While a fused switch is ON, a hook on its cam must hold the box's door shut. Design the piece on the door that the hook holds.

Measure from the switch shaft's axis, forward to the door, and sideways from the cam's mid-plane. The door's inner face is 66.6 mm forward. The cam is 3 mm thick. Its disc has a radius of 40 mm; the hook's inner face runs at 45.7 mm and its outer edge at 56 mm. Over the last 25° the inner face opens out, to 50.4 mm at the tip, so that it draws the door in. At OFF the hook's tip waits 24° below the forward line, and the door must then swing away freely. At ON the hook covers from 18° below that line to 66° above it. A frame cheek stands 8 mm to the right of the mid-plane.

A pull on the door puts 110 N on the catch, forward. Indoor use, 6,000 a year.

The catch has to sit in the ring between the disc and the hook, 5.7 mm wide. A strip of 2 mm S355MC bent to a Z fits there: a foot on the door, a leg running back, and a lip turned to the right behind the hook.

The lip lies 41.5 to 43.5 mm forward of the axis, 1.5 mm clear of the disc. It is 14 mm tall, from 13 mm below the axis to 1 mm above. Its furthest corner is 45.4 mm out, so the hook passes with 0.3 mm to spare. That corner lies 16.6° below the forward line, above the waiting hook, and the door opens freely at OFF.

The leg's centre stands 6 mm left of the cam's mid-plane. At 110 N it sees 110 x 6 / 9.3 = 71 MPa in bending, plus 4 in tension. The hook bears on the lip's lower corner, 7 mm below the strip's middle, which adds 110 x 7 / 65 = 12. Even mild steel would carry these 87 MPa. The foot extends left, away from the cam, where it can be welded to the door.

In the foot, DC01 is too weak. A weld at the middle of its flat is 17 mm from the hook's pull, so the foot bends there at 110 x 17 / 9.3 = 201 MPa, or about 216 with the twist from the corner, and DC01 may yield at 140. The catch is therefore of S355MC, which yields at 355 or more and takes the same bends. The part is blanked, bent on a brake and painted with the door.

CAD program (OpenSCAD, mm):

```openscad
// Door catch. x runs right from the cam's mid-plane, y back from the door's
// outer face, and z up from the catch's mid-height. The switch shaft's axis
// is at y = AXIS_Y (67.8), z = 6. T is the door's sheet.

$fn = 96;

DEPTH = 118;
T = 1.2;
BACK = DEPTH - T;
AXIS_Y = BACK - 49;
FRAME_T = 2;  // the catch's strip, of S355MC
CATCH_U = 42.5;
CATCH_W = 14;

lip = AXIS_Y - CATCH_U;

// Points of a quarter arc about c, from angle a0 to a1.
function arc(c, r, a0, a1) =
    let (n = $fn / 4)
    [for (i = [0 : n]) let (a = a0 + (a1 - a0) * i / n) c + r * [cos(a), sin(a)]];

// Section of a strip of thickness t that runs along x from x0, up at x = x1
// and along x again to x2, bent to the inner radius r.
// y0 and y1 are the heights of its middle.
module bent(x0, x1, x2, y0, y1, t, r) {
    mid = r + t / 2;
    low = [x1 - mid, y0 + mid];
    high = [x1 + mid, y1 - mid];
    polygon(concat(
        [[x0, y0 - t / 2]],
        arc(low, r + t, -90, 0),
        arc(high, r, 180, 90),
        [[x2, y1 - t / 2], [x2, y1 + t / 2]],
        arc(high, r + t, 90, 180),
        arc(low, r, 0, -90),
        [[x0, y0 + t / 2]]
    ));
}

linear_extrude(height = CATCH_W, center = true)
    bent(-25, -6, 6, T + FRAME_T / 2, lip, FRAME_T, FRAME_T);
```
